Our breaker's light grey front cover needs a dark field that sets off the operating area, with its two buttons, three windows and the hand crank's hole.

The cover is 1.5 mm sheet, 588 mm wide, and flat from its lower edge up to 434.5 mm, where it bends back. Two screws sit 276 mm either side of the centre line, 7 mm up, and must stay accessible.

Openings in the cover, seen from the front, from the centre line and lower edge:
- windows 32 x 21 mm: 7 left and 105 right, both 352 up
- counter window 29 x 16 mm: 7 left, 295 up
- round holes of 30.2 mm: 80 left and 62 right, 216 up; 151 right, 156 up

The windows' corners have a radius of 2 mm. Plastic wells of 30 mm snap into the round holes. Their rims are 35 mm across, and the snaps grip 2.0 mm in all. Hands touch this surface daily, indoors. We need 1,500 a year.

The wells decide the thickness: their snaps grip 2.0 mm and the cover takes 1.5, which leaves 0.5 mm for film and glue together. That calls for a film, so I use dark polycarbonate 0.375 mm thick, glued to the cover with at most 0.125 mm of adhesive. The program draws the two as one. A steel-rule die cuts the outline and all six openings in one stroke, and costs little enough for 1,500 a year.

The film is 432 mm high. It starts 2 mm above the cover's lower edge and ends at 434 mm, just short of the bend, so no edge has to follow a curve and lift. At 376 mm wide it takes in every control and ends 88 mm inside the cover's screws.

The round openings are 31.4 mm, 0.7 mm larger all round than the wells. A film stuck on slightly askew therefore doesn't foul them, and the 35 mm rims still cover the gap by 1.8 mm. The window openings match those in the cover. The outer corners have a radius of 2 mm.

CAD program (FreeCAD, mm):

```python
"""Fascia with its glue, drawn from behind.

x runs from the centre line to the left as seen from the front, and y up from 10 mm below the cover's lower edge.
z = 0 is the visible face; the face at z = 0.5 is glued to the cover.
"""

import FreeCAD as App
import Part
from FreeCAD import Vector

UNDERSIDE = 10
ROOF = 446
FASCIA_T = 0.5
FASCIA_W = 376
STATE_WINDOW, CHARGE_WINDOW, COUNTER_WINDOW = (7, 362), (-105, 362), (7, 305)
BUTTON_XS = (-62, 80)
BUTTON_Z = 226
BEZEL_D = 30
WORM_X, WORM_Z = -151, 166


def rounded_plate(center, width, height, radius):
    x, y = center
    box = Part.makeBox(width, height, FASCIA_T, Vector(x - width / 2, y - height / 2, 0))
    corners = [e for e in box.Edges if abs(e.CenterOfMass.z - FASCIA_T / 2) < 1e-6]
    return box.makeFillet(radius, corners)


def panel_openings(play):
    flag_size, counter_size = (32, 21), (29, 16)
    openings = [rounded_plate(c, *flag_size, 2) for c in (STATE_WINDOW, CHARGE_WINDOW)]
    openings.append(rounded_plate(COUNTER_WINDOW, *counter_size, 2))
    for x, y in (*((x, BUTTON_Z) for x in BUTTON_XS), (WORM_X, WORM_Z)):
        openings.append(Part.makeCylinder(BEZEL_D / 2 + play, FASCIA_T, Vector(x, y, 0)))
    return openings


margin = 2
plate = rounded_plate((0, (UNDERSIDE + ROOF) / 2), FASCIA_W, ROOF - UNDERSIDE - 2 * margin, margin)

result = plate.cut(panel_openings(play=0.7))
Part.show(result)
```
